Between the two barrels of a tandem air cylinder sits a wall that a 16 mm rod slides through. In front of it is 10 bar on the advance; the room behind must breathe through an 8 x 3 mm filter disc, from below.

Measure from the axis, seen from behind. The front barrel ends in a 63 mm bore with a 60 x 1.5 O-ring; the rear one starts with a 64.5 mm seat, 3.8 mm deep, with a 62 x 1.5 ring, and a cone 2.6 mm long leads on into its 63 mm bore. Fit a bush 16 x 18 x 15, a U-cup 16 x 22 x 4 and, on each side, a stop pad 42 x 28 x 3. Pistons stop 5 mm from either joint face. The rear one has a 24 mm hub, 5.5 mm ahead of its face.

Passing through: four 8 mm ties on a 56.5 mm square, and a 4.5 mm air channel at 18.3 left, 32.7 up. A 6 x 1 O-ring in each barrel's end face seals the channel against the plate. Each barrel has a 3 mm pin, standing out 3 mm, at 20 right, 33.5 up. The barrels are 75.1 mm square with switch slots 15 mm off centre. 50 a year.

The parts on the rod set the thickness. From front to rear they need 2 mm for the pad's recess, 1.2 for a wall, 4.5 for the U-cup, 1.3 for a shoulder, 15 for the bush and 6 for the piston's hub: 30 mm. Two 4 mm spigots supply 8 of these, so the plate between the barrels is 22 mm.

The U-cup goes on the front side with its lips toward the pressure. The bush sits behind it in the vented room.

I saw 6061 from square bar, turn both faces so that the spigots run true with the bush seat, mill outline and slots, and anodise it. The spigots have 0.06 mm play.

The vent is a 5 mm drilling up from the underside, with a 7.92 mm seat that grips the filter. A 4.5 mm hole from the rear face meets it 25.5 mm below the axis, outside the pad, so the pad cannot cover it. The ties get 8.4 mm holes, and one 3.2 mm through hole takes both pins.

CAD program (CadQuery, mm):

```python
"""Partition."""

import math
import cadquery as cq

DRILL_POINT = 140
BORE = 63
CAP_SQUARE = 75.5
FLANK_DROP = 2  # the sides curve in by this toward top and bottom
FLANK_HEIGHT = 12
CORNER_R = 0.8
SLOT_AT = 15
SLOT_DEPTH = 5
CAP_SLOT = 6
TIE_SQUARE = 56.5  # ISO 21287
PARTITION_T = 22
SPIGOT_L, SPIGOT_PLAY, SPIGOT_EDGE = 4, 0.06, 0.3
SPIGOT_SEAT = {1: 64.5, -1: BORE}  # for a spigot that points rearward, and forward
RING_GROOVE_DEPTH, RING_GROOVE_W, RING_GROOVE_AT = 1.2, 2.1, 0.9  # its depth counts from the seat's wall
CORNERS = [(sx * TIE_SQUARE / 2, sy * TIE_SQUARE / 2) for sx, sy in ((-1, 1), (1, 1), (1, -1), (-1, -1))]
TIE_HOLE = 8.4
PIN_AT = (20, 33.5)
PIN_HOLE = 3.2
RETURN_D, RETURN_AT = 4.5, (-18.3, 32.7)  # the return air's own channel; its axis is 4.7 or more from the top face, the bore's mouth and the nearest tie's hole
VENT_D, VENT_DROP, VENT_DEPTH = 5, 25.5, 14
FILTER_D = 8
FILTER_SEAT_D = 7.92
FILTER_SEAT = 3.5
PAD_OD = 42
PAD_SEAT = 2
PAD_GROOVE_D = 43.5
PAD_GROOVE_W = 1
PAD_GROOVE_AT = 0.2
HUB_RECESS_D, HUB_RECESS_L = 25, 6  # the hub clears the bush with the pad squeezed flat
INNER_D = 16
BUSH_L = 15
INNER_BUSH_OD = 18
BUSH_LEAD_ANGLE = 20
SEAT_LEAD = 1
ROD_CLEAR = 0.6
LIP_SEAL_OD, LIP_GROOVE_W, LIP_MOUTH, LIP_WALL = 22, 4.5, 19.5, 1.2


def tan(degrees):
    return math.tan(math.radians(degrees))


def turned(points):
    """A solid of revolution about Z from its corners (radius, z)."""
    return cq.Workplane("XZ").polyline(points).close().revolve(360, (0, 0), (0, 1))


def drilled(d, depth, thread=None, mouth=None):
    """What a drill takes out, from z = 0 down, with its point. thread: (d, depth), or a reamed length; mouth: a 90 degree countersink."""
    top = thread[0] if thread else d
    points = [(0, 1), ((mouth or top) / 2, 1)]
    if mouth:
        points += [(mouth / 2, 0), (top / 2, -(mouth - top) / 2)]
    if thread:
        points += [(top / 2, -thread[1]), (d / 2, -thread[1])]
    points += [(d / 2, -depth), (0, -depth - d / 2 / tan(DRILL_POINT / 2))]
    return turned(points)


def cap_block(length):
    """The extruded section: flat top and bottom, and curved flanks."""
    h = CAP_SQUARE / 2
    flank_r = (FLANK_HEIGHT**2 + FLANK_DROP**2) / (2 * FLANK_DROP)
    lean = math.asin(FLANK_HEIGHT / flank_r)
    knee = h - FLANK_HEIGHT + flank_r * math.tan(lean / 2)
    straight = 1  # the flank leaves its arc this far short of the corner
    half = [(h - FLANK_DROP, -h), (h, -knee), (h, knee), (h - FLANK_DROP, h)]
    return (
        cq.Workplane("XY")
        .polyline([*half, *[(-x, y) for x, y in reversed(half)]])
        .close()
        .extrude(length)
        .edges("|Z")
        .edges(">Y or <Y")
        .fillet(CORNER_R)
        .edges("|Z")
        .edges(">X or <X")
        .fillet(flank_r - straight / math.tan(lean / 2))
    )


def cap_slots(length):
    """The barrels' switch slots run on through the partition, where they are plain."""
    h = CAP_SQUARE / 2
    bottom = cq.Workplane("XY").pushPoints([(-SLOT_AT, -h), (SLOT_AT, -h)]).rect(CAP_SLOT, 2 * SLOT_DEPTH).extrude(length)
    sides = cq.Workplane("XY").rarray(CAP_SQUARE, 2 * SLOT_AT, 2, 2).rect(2 * SLOT_DEPTH, CAP_SLOT).extrude(length)
    return bottom.union(sides)


def spigot(face, way):
    """The spigot, from the face at z = face to its tip, with the O-ring's groove."""
    r, g = (SPIGOT_SEAT[way] - SPIGOT_PLAY) / 2, SPIGOT_SEAT[way] / 2 - RING_GROOVE_DEPTH
    a, b = RING_GROOVE_AT, RING_GROOVE_AT + RING_GROOVE_W
    profile = [(0, 0), (r, 0), (r, a), (g, a), (g, b), (r, b), (r, SPIGOT_L - SPIGOT_EDGE), (r - SPIGOT_EDGE, SPIGOT_L), (0, SPIGOT_L)]
    return turned([(x, face + way * z) for x, z in profile])


def pad_seat_profile(tip, way):
    """The cushion pad's recess in a spigot's tip."""
    return [(PAD_OD / 2 + SPIGOT_EDGE, tip), (PAD_OD / 2, tip - way * SPIGOT_EDGE), (PAD_OD / 2, tip - way * PAD_SEAT)]


def pad_groove(tip, way):
    """The undercut just over the recess's floor, which takes the pad's bead."""
    low = tip - way * (PAD_SEAT - PAD_GROOVE_AT)
    lip = low + way * PAD_GROOVE_W
    return turned([(0, low), (PAD_GROOVE_D / 2, low), (PAD_GROOVE_D / 2, lip), (0, lip)])


def bush_seat_profile(tip, bush_d, rod_d):
    """From a rearward spigot's tip inward: pad recess, room for the piston's hub, bush seat and its shoulder."""
    floor = tip - HUB_RECESS_L
    return [*pad_seat_profile(tip, 1), (HUB_RECESS_D / 2, tip - PAD_SEAT), (HUB_RECESS_D / 2, floor), (bush_d / 2 + SEAT_LEAD * tan(BUSH_LEAD_ANGLE), floor),
            (bush_d / 2, floor - SEAT_LEAD), (bush_d / 2, floor - BUSH_L), ((rod_d + ROD_CLEAR) / 2, floor - BUSH_L)]


LIP_SEAL_Z = -SPIGOT_L + PAD_SEAT + LIP_WALL

tip, clear = PARTITION_T + SPIGOT_L, (INNER_D + ROD_CLEAR) / 2
bore = turned([(0, tip), *bush_seat_profile(tip, INNER_BUSH_OD, INNER_D), (clear, LIP_SEAL_Z + LIP_GROOVE_W), (LIP_SEAL_OD / 2, LIP_SEAL_Z + LIP_GROOVE_W), (LIP_SEAL_OD / 2, LIP_SEAL_Z),
               (LIP_MOUTH / 2, LIP_SEAL_Z), (LIP_MOUTH / 2, PAD_SEAT - SPIGOT_L), *reversed(pad_seat_profile(-SPIGOT_L, -1)), (0, -SPIGOT_L)])

partition = (
    cap_block(PARTITION_T)
    .cut(cap_slots(PARTITION_T))
    .union(spigot(PARTITION_T, 1))
    .union(spigot(0, -1))
    .cut(bore)
    .cut(pad_groove(tip, 1))
    .cut(pad_groove(-SPIGOT_L, -1))
)
partition = (
    partition.copyWorkplane(cq.Workplane("XY", origin=(0, 0, PARTITION_T)))
    .pushPoints(CORNERS)
    .hole(TIE_HOLE)
    .pushPoints([RETURN_AT])
    .hole(RETURN_D)
    .pushPoints([PIN_AT])
    .hole(PIN_HOLE)
    .edges("%CIRCLE")
    .filter(lambda e: abs(e.radius() - PIN_HOLE / 2) < 1e-4)
    .chamfer(SPIGOT_EDGE)
)

# the room ahead of the rear piston breathes here
partition = partition.cut(drilled(RETURN_D, tip - PARTITION_T / 2).translate((0, -VENT_DROP, tip)))
vent = drilled(VENT_D, VENT_DEPTH, (FILTER_SEAT_D, FILTER_SEAT), FILTER_D + 0.6)
partition = partition.cut(vent.rotate((0, 0, 0), (1, 0, 0), 90).translate((0, -CAP_SQUARE / 2, PARTITION_T / 2)))

result = partition
```
